In a robot arm's elbow, a 4.99 mm pin passes through the forearm, and the space round it on one side needs a spacer that also carries load. Take the forearm's outer face as zero, positive inward. The aluminium wall runs from 0 to 2.5 mm with a 9 mm hole, and a lever with a 9 mm bore lies against it from 2.5 to 5.5 mm, pushing sideways with up to 240 N. At 18.7 mm comes the inner ring of a bearing, 8 mm bore and 9.7 mm outside. At -2.3 mm stands the inner ring of the elbow bearing, 8.4 mm outside, whose outer ring does not turn with the forearm. The next link's wall is at -2.5 mm. 300 are used yearly.

Three things line up on this piece: wall, lever and pin. I turn the seats, flange and bore in one chucking from brass bar, so they are concentric.

The first 2.5 mm is 9.02 mm in diameter and presses into the wall. The rest is 8.98 mm, so the lever slides on and is still centred; 240 N on 9 x 3 mm is 9 MPa. An 11 mm flange, 1.5 mm thick, stops the press at the outer face and fixes where both ends lie.

Beyond the flange a 6.6 mm nose reaches -2.3 mm. It touches only the elbow bearing's inner ring, where the flange itself would rub the outer one. The other end reaches 18.7 mm and backs up the second bearing's inner ring. The 5.02 mm bore passes the pin freely.

CAD program (CadQuery, mm):

```python
"""Elbow sleeve. Pressed into the forearm's near side up to its flange, at z = 0; it centres the tail lever and reaches the rocker's bearing."""

import cadquery as cq

PRESS = 0.02
BLOCK_Y = -3
BLOCK_W = 18
SHEET = 2.5
FOLD_PLAY = 0.3  # a folded link may be this much wider or narrower; turned bushes and pins set the pivots' stacks
UPPER_HALF = 18.5
FORE_HALF = 13.5
ELBOW_BEARING = (5, 13, 4, 15, 1)  # F695ZZ, in the drive rod too: 430 N static, against 239 N when the drive stalls
ROCKER_BEARING = (8, 12, 3.5, 13.6, 0.8)  # MF128ZZ
BUSH_BORE = 5.02
BUSH_LEAD = 0.15
BUSH_NOSE_D = 6.6
ELBOW_BUSH_D, SLEEVE_FLANGE_D, SLEEVE_FLANGE_T = 9, 11, 1.5
ROCKER_Y = BLOCK_Y + BLOCK_W / 2
ELBOW_FAR = UPPER_HALF + ELBOW_BEARING[4] - ELBOW_BEARING[2]  # the inner faces of the elbow's bearings; the near one is pressed home on the sleeve
ELBOW_NEAR = ELBOW_FAR + FOLD_PLAY
ELBOW_SLEEVE_L = FORE_HALF + ROCKER_Y - ROCKER_BEARING[4]

nose = ELBOW_NEAR - FORE_HALF
sleeve = (
    cq.Workplane("XY")
    .circle((ELBOW_BUSH_D - PRESS) / 2)
    .extrude(ELBOW_SLEEVE_L)
    .union(cq.Workplane("XY").circle((ELBOW_BUSH_D + PRESS) / 2).extrude(SHEET))
    .union(cq.Workplane("XY").circle(SLEEVE_FLANGE_D / 2).extrude(-SLEEVE_FLANGE_T))
    .union(cq.Workplane("XY").circle(BUSH_NOSE_D / 2).extrude(-nose))
    .faces(">Z")
    .workplane()
    .hole(BUSH_BORE)
)
sleeve = sleeve.faces(">Z").edges().chamfer(BUSH_LEAD)
sleeve = sleeve.faces("<Z").edges(cq.selectors.RadiusNthSelector(0)).chamfer(BUSH_LEAD)

result = sleeve
```
